The rotating core of a pallet jack's driven wheel, between its bearings and its tyre.

- Two sealed 6205 bearings, 25 × 52 × 15 mm, sit inside with 19 mm between them. The first starts 3 mm from the wheel's inner face. Their inner rings stand still, and these outer rings turn. One spacer between the inner rings and another between the outer rings keep the 19 mm.
- Both bearings must go in from the outer end.
- A polyurethane tyre, 85 mm across and 60 mm wide, is moulded directly on the outside and must not slip or peel.
- A cap on the outer end drives the wheel with up to 40 Nm. It also reaches in to hold the outer bearing.
- Wheel load 2.7 kN, with 1.6 kN sideways.
- 400 a year.

Because the outer rings turn under a steady load, they would creep in a loose seat. The seat is therefore 52 N7, 51.961 to 51.991 mm, and the bearings are pressed in. Both seats are one straight bore, turned in a single cut, so they share an axis.

At the inner end a 3 mm lip with a 46 mm opening stops the first bearing. The rest is open to the outer end, where the last 8 mm of bore take the cap's spigot.

Outside, the hub is 69 mm across. That leaves the tyre 8 mm thick and the steel wall 8.5 mm. The surface is knurled, so the polyurethane keys into it. That holds the tyre against slip, but not against peeling: before moulding, the rim must also be degreased and coated with a bonding agent for polyurethane on steel.

Four M4 threads on a 60.5 mm circle lie in the middle of the wall. At 40 Nm each screw has to pass about 330 N, which clamping friction can share.

The hub is turned from C45 tube, which saves boring out a solid bar.

The part in FreeCAD (millimetres):

```python
"""Wheel hub. Both bearings and their spacers go in from the outer end, up to the lip. The rim is knurled to key the tyre."""

from math import cos, radians, sin
import FreeCAD as App
import Part
from FreeCAD import Vector

PITCH = {3: 0.5, 4: 0.7, 5: 0.8, 6: 1, 8: 1.25, 12: 1.75}
WHEEL_W = 60
WHEEL_U = 10
HUB_D = 69
HUB_LIP = 46
BEARING_W = 15
BEARING_SEAT = 51.98
BEARING_GAP = 19
BEARING_US = (WHEEL_U + 3, WHEEL_U + 3 + BEARING_W + BEARING_GAP)
CAP_PCD = 60.5


def half_section(*corners):
    """The half section of a turned piece, through corners (diameter, z) or (diameter, z, chamfer)."""
    points = [Vector(c[0] / 2, 0, c[1]) for c in corners]
    outline = []
    for i, c in enumerate(corners):
        p = points[i]
        if len(c) == 3:
            for q in (points[i - 1], points[(i + 1) % len(points)]):
                outline.append(p + (q - p).normalize() * c[2])
        else:
            outline.append(p)
    return Part.Face(Part.makePolygon(outline + [outline[0]]))


def around(d, count=4, start=45):
    return [(d / 2 * cos(radians(start + k * 360 / count)), d / 2 * sin(radians(start + k * 360 / count))) for k in range(count)]


def drilled(shape, d, depth, places):
    """Holes from each place along its -z."""
    return shape.cut([Part.makeCylinder(d / 2, depth, Vector(*p), Vector(0, 0, -1)) for p in places])


def tapped(shape, d, depth, places, pitch=None):
    """Blind threads from each place along its -z, over a core hole that is three pitches deeper."""
    pitch = pitch or PITCH[d]
    shape = drilled(shape, d, depth, places)
    return drilled(shape, d - pitch, depth + 3 * pitch, places)


lip = BEARING_US[0] - WHEEL_U
section = half_section((HUB_LIP, 0), (HUB_D, 0), (HUB_D, WHEEL_W), (BEARING_SEAT, WHEEL_W, 0.5), (BEARING_SEAT, lip), (HUB_LIP, lip))
part = section.revolve(Vector(0, 0, 0), Vector(0, 0, 1), 360)
part = tapped(part, 4, 10, [(x, y, WHEEL_W) for x, y in around(CAP_PCD)])

result = part
Part.show(result)
```
